The upright propeller of a pool robot's pump, 68.4 mm across, needs a duct round it that draws water in from below and keeps fingers out. Heights count from the tops of four fixed spigots, 8.4 mm thick, that stand on a 49 mm radius at 63, 135, 225 and 297 degrees from straight ahead: the blades turn at 49 to 59.6 mm, the motor's tower, 59 mm across, ends at 4.4 mm, and the outlet grille starts at 65.3 mm and is screwed down at 70 mm height, on a 30.6 mm radius at 105 and 285 degrees. An intake cover is fixed 41 mm ahead of the axis, 37 mm up and 43.7 mm to each side. The propeller must lift out upward past everything, under 8 kPa of suction in chlorinated water; 20,000 a year.

A propeller loses pressure over its tips, so the duct must sit close and stay centred. The bore is 70 mm, which leaves 0.8 mm at the blades, and its lower end flares into a bell mouth for water from all sides.

The part is moulded in ABS, and shrinkage shifts its feet along the radius. Their sockets are therefore slots, 0.4 mm longer each way along the radius but only 0.1 mm clear across it. Four of them centre the ring however much it shrinks. They sink 3 mm over the spigots and are screwed down from above.

Below the mouth, 20 upright bars form a cage down to the tower. The gaps narrow inward to 10 mm, which stops a 12 mm test finger only if the bars are stiff. Without a tie, 16 of them would hang free over 33 mm, and about 1 N would bend such an end 1 mm aside, so the finger would push in between two and could reach the blades. A flat ABS ring, 76 mm inside, 84 mm outside and 2.5 mm thick, is therefore welded under the bars' ends. It ties them together and leaves a gap of 8.5 mm to the tower.

Even if the welds act only as hinges, a bar now yields 7 × 33³ / (768 × 2300 × 4.8) = 0.03 mm per newton at its middle, with 2300 MPa for ABS and 4.8 mm⁴ for the bar's section. To let the finger through, two bars must each yield 1 mm, which takes about 30 N on each; the test finger is pushed with 5 N. Moulded in one piece with the bars, the ring would be an undercut below the mouth. So it is moulded by itself and welded on with a hot plate, in a jig that holds the bars at their pitch.

Two small ears inside the top carry the grille's screws. They start 1.4 mm above the blades and are narrow enough to pass between them when the propeller is lifted out. Two bosses on the front legs take the intake cover.

CAD program (CadQuery, mm):

```python
"""Guide ring. A bell mouth round the impeller. The sockets in its feet are radial slots, which centre it however it shrinks.
x points straight ahead, y to the left and z up. The impeller's axis stands at x = -91, y = 0, and the spigots' tops, from which the brief counts heights, lie at z = 178."""

import math
import cadquery as cq

PUMP_X = -91


def polar(r, angle, centre=(0, 0)):
    return centre[0] + r * math.cos(math.radians(angle)), centre[1] + r * math.sin(math.radians(angle))


THIN = 2.5
DRAFT = 0.6
SLOPE = math.tan(math.radians(DRAFT))
BIG_CLEAR, BIG_BOSS = 4.8, 8.6
SMALL_PILOT = 2.3
SMALL_BOSS = 6.4
LEG_D = 14
PUMP_Z = 178
SEAT_T = 4.4
DUCT_R = 35
DUCT_Z = 214
DUCT_TOP = 243
BARS = 20
LEG_ANGLES = (63, 297, 135, 225)
EAR_R = 30.6
EAR_Z = 248
EAR_FOOT = 239
EAR_ANGLE = 105
LEG_R = 49
DUCT_FOOT = PUMP_Z
DUCT_SPIGOT = 3
DUCT_SLOT = 0.4
TIE_IN, TIE_OUT, TIE_SINK = 38, 42, 0.3  # the ring under the bars: its radii, and how deep their ends are melted into it
DUCT_LEGS = [polar(LEG_R, a, (PUMP_X, 0)) for a in LEG_ANGLES]
GUARD_X = -47
GUARD_SINK = 3
SIDES = (1, -1)  # left, right


def plinth(x0, x1, half, corner, z0, z1, taper=DRAFT):
    """A rounded oblong of the given size at z0 that narrows toward z1 (or widens, with a negative taper)."""
    less = abs(z1 - z0) * math.tan(math.radians(taper))
    ends = [
        cq.Sketch()
        .rect(x1 - x0 - 2 * d, 2 * (half - d))
        .vertices()
        .fillet(corner - d)
        .reset()
        .moved(cq.Location(((x0 + x1) / 2, 0, z)))
        for z, d in ((z0, 0), (z1, less))
    ]
    return cq.Workplane("XY").placeSketch(*ends).loft(ruled=True)


def turned(outline):
    """An outline (radius, height) turned about z."""
    return cq.Workplane("XZ").polyline(outline).close().revolve(360, (0, 0, 0), (0, 1, 0))


def post(d, z0, z1, taper=DRAFT):
    """A round post or hole of diameter d at z0 that narrows toward z1."""
    r = d / 2 - abs(z1 - z0) * math.tan(math.radians(taper))
    return turned([(0, z0), (d / 2, z0), (r, z1), (0, z1)])


def rib(outline, root):
    """A rib in the xz plane through the outline (x, z), which thins away from the height of its first point."""
    faces = [
        cq.Wire.makePolygon(
            [cq.Vector(x, s * (root / 2 - abs(z - outline[0][1]) * SLOPE), z) for x, z in outline],
            close=True,
        )
        for s in SIDES
    ]
    return cq.Workplane(obj=cq.Solid.makeLoft(faces, True))


def placed(part, places):
    """Copies of a part at the given locations."""
    return cq.Workplane("XY").newObject([part.val().moved(place) for place in places])


def slot(r, z0, z1, taper):
    return plinth(-r - DUCT_SLOT, r + DUCT_SLOT, r, r - 0.2, z0, z1, taper)


lip, flare, ear = DUCT_Z + THIN, DUCT_R + 8, DUCT_Z + THIN / 2
sole, socket = DUCT_FOOT - DUCT_SPIGOT, BIG_BOSS / 2 - 0.03  # 0.1 clear of the drafted spigot

axis = [cq.Location((PUMP_X, 0, 0))]
ears = [cq.Location((*polar(EAR_R, a, (PUMP_X, 0)), 0), (0, 0, a)) for a in (EAR_ANGLE, EAR_ANGLE + 180)]
bars = [cq.Location((PUMP_X, 0, 0), (0, 0, LEG_ANGLES[0] + i * 360 / BARS)) for i in range(BARS)]
guards = [cq.Plane((GUARD_X, y, ear), (0, 1, 0), (-1, 0, 0)).location for _, y in DUCT_LEGS[:2]]
legs = [cq.Location((x, y, 0), (0, 0, angle)) for (x, y), angle in zip(DUCT_LEGS, LEG_ANGLES)]

duct = placed(
    turned([
        (DUCT_R - 0.05, EAR_FOOT),
        (DUCT_R, DUCT_TOP),
        (DUCT_R + THIN, DUCT_TOP),
        (DUCT_R + 2.8, DUCT_Z + 10),
        (DUCT_R + 4.2, DUCT_Z + 5.5),
        (flare - 0.5, lip),
        (flare + 0.5, lip),
        (flare + 0.5, DUCT_Z),
        (flare - 1.5, DUCT_Z),
        (DUCT_R + 2, DUCT_Z + 4),
        (DUCT_R + 0.15, DUCT_Z + 9.5),
    ]),
    axis,
)

ear_rib = rib(
    [(0, EAR_FOOT), (DUCT_R + 1 - EAR_R, EAR_FOOT), (DUCT_R + 1 - EAR_R, DUCT_TOP), (0, DUCT_TOP)],
    SMALL_BOSS - 0.6,
)
duct = (
    duct.union(placed(ear_rib, ears))
    .union(placed(post(SMALL_BOSS, EAR_FOOT, EAR_Z), ears))
    .cut(placed(post(SMALL_PILOT, EAR_Z, EAR_FOOT), ears))
)

# a cage round the intake, too close for a finger
bar = rib(
    [
        (flare - 5.6, DUCT_Z + 4.6),
        (flare + 0.3, DUCT_Z + 1.6),
        (flare - 0.1, PUMP_Z + SEAT_T),
        (flare - 5.2, PUMP_Z + SEAT_T),
    ],
    2.6,
)
duct = duct.union(placed(bar, bars))

# moulded by itself and welded on, it keeps a finger from spreading the bars
tie_top = PUMP_Z + SEAT_T + TIE_SINK
tie = turned([(TIE_IN, tie_top - THIN), (TIE_OUT, tie_top - THIN), (TIE_OUT, tie_top), (TIE_IN, tie_top)])
duct = duct.union(placed(tie, axis))

duct = duct.union(
    placed(post(SMALL_BOSS, GUARD_SINK, GUARD_X - DUCT_LEGS[0][0] - 5, 0), guards)
).cut(placed(post(SMALL_PILOT, GUARD_SINK, GUARD_SINK + 9), guards))

# hollow legs, open at the top, with the screw's seat at the foot
duct = (
    duct.union(placed(post(LEG_D, lip, sole), legs))
    .cut(placed(post(LEG_D - 3.6, lip, DUCT_FOOT + THIN), legs))
    .cut(placed(post(BIG_CLEAR, DUCT_FOOT + THIN, DUCT_FOOT, 0), legs))
    .cut(placed(slot(socket, DUCT_FOOT, sole, -DRAFT), legs))
    .cut(placed(slot(socket + 0.5, sole, sole + 0.6, 45), legs))
)

result = duct
```
